Needed: a side piece that keeps a laser carriage's two main plates square. Coordinates are (back, up) in mm from the corner where they meet.

- The upright plate, 20 thick, has M5 threads in its edge at (-10, -130) and (-10, 190). The top plate has them at (40, 10) and (290, 10).
- The carriage straddles a beam. Keep clear of a rail that reaches forward to 18 back, of the beam's foot flange, which reaches forward to 15 back between -260 and -245 up, and of rail and rack tops at -16 up, between 18 and 245 back.
- A bellows frame is held by M4 screws at (-27, -210), (-27, -30) and (357, -20).
- A sheet hood lies flat on the outer face, held by M5 screws at (-55, -190), (-55, 150) and (305, 90).
- At the end of travel a 25 mm rubber buffer strikes the outer face at (116, -8) with 2.1 kN.
- It moves at 1 g. 40 a year.

The plate is a gusset with an outline that several neighbours dictate, so it is laser-cut from 7.94 mm 6061 aluminium. Steel would be nearly three times as heavy on a carriage that accelerates at 1 g.

Over the beam it forms an arch. The front leg ends at 11 back, 7 mm short of the front rail and 4 mm short of the beam's foot flange. The underside runs at -13, 3 mm above the rack. The rear leg starts at 255 and goes down to -65, so the bellows' rear screw has metal round it.

Four countersunk M5 screws hold it, because the hood and the bellows frame lie flat on the same face and heads would lift them. The hood's M5 and the bellows' M4 holes are tapped in the plate. They are drilled in a jig after cutting.

The buffer lands partly over the top plate's edge and partly on the 13 mm lip below; its lowest 7.5 mm hang free under the lip. Some 1.75 of the 2.1 kN bear on the lip, about 6.7 mm below the top plate, so 25 mm of lip sees some 45 MPa.

CAD program (CadQuery, mm):

```python
"""Right cheek. Braces the carriage and carries bellows and hood; its inner face is x = 0."""

import cadquery as cq

CLEAR = {3: 3.4, 4: 4.5, 5: 5.5, 6: 6.6, 8: 9, 10: 11, 12: 13.5}
BLOCK = {30: (45, 6, 60, 97.4, 70, 40, 10), 25: (40, 5.5, 48, 84, 58, 35, 8), 15: (28, 4.3, 34, 61.4, 39.4, 26, 5)}
BEAM_Y = 2115
BEAM_Z = 1050
BEAM_H = 220
X_FRAME_BOLTS = [(2048, 1100), (2048, 1280), (2432, 1290)]
CAR_X = -70
CAR = (CAR_X, BEAM_Y - BLOCK[25][0], BEAM_Z + BEAM_H + BLOCK[25][0])
CHEEK_T = 7.94
CHEEK = [(-75, -258), (11, -258), (11, -13), (255, -13), (255, -65), (364, -65), (364, 110), (100, 220), (-75, 220)]
CHEEK_BOLTS = [(-10, -130), (-10, 190), (40, 10), (290, 10)]
HOOD_BOLTS = [(-55, -190), (-55, 150), (305, 90)]

cheek = (
    cq.Workplane("YZ")
    .polyline(CHEEK)
    .close()
    .extrude(CHEEK_T)
    .edges("|X")
    .fillet(3)
    .copyWorkplane(cq.Workplane("YZ", origin=(CHEEK_T, 0, 0)))
    .pushPoints(CHEEK_BOLTS)
    .cskHole(CLEAR[5], 2 * 5.7, 90)
    .copyWorkplane(cq.Workplane("YZ", origin=(CHEEK_T, 0, 0)))
    .pushPoints(HOOD_BOLTS)
    .hole(5)
    .copyWorkplane(cq.Workplane("YZ", origin=(CHEEK_T, 0, 0)))
    .pushPoints([(y - CAR[1], z - CAR[2]) for y, z in X_FRAME_BOLTS])
    .hole(4)
)

result = cheek
```
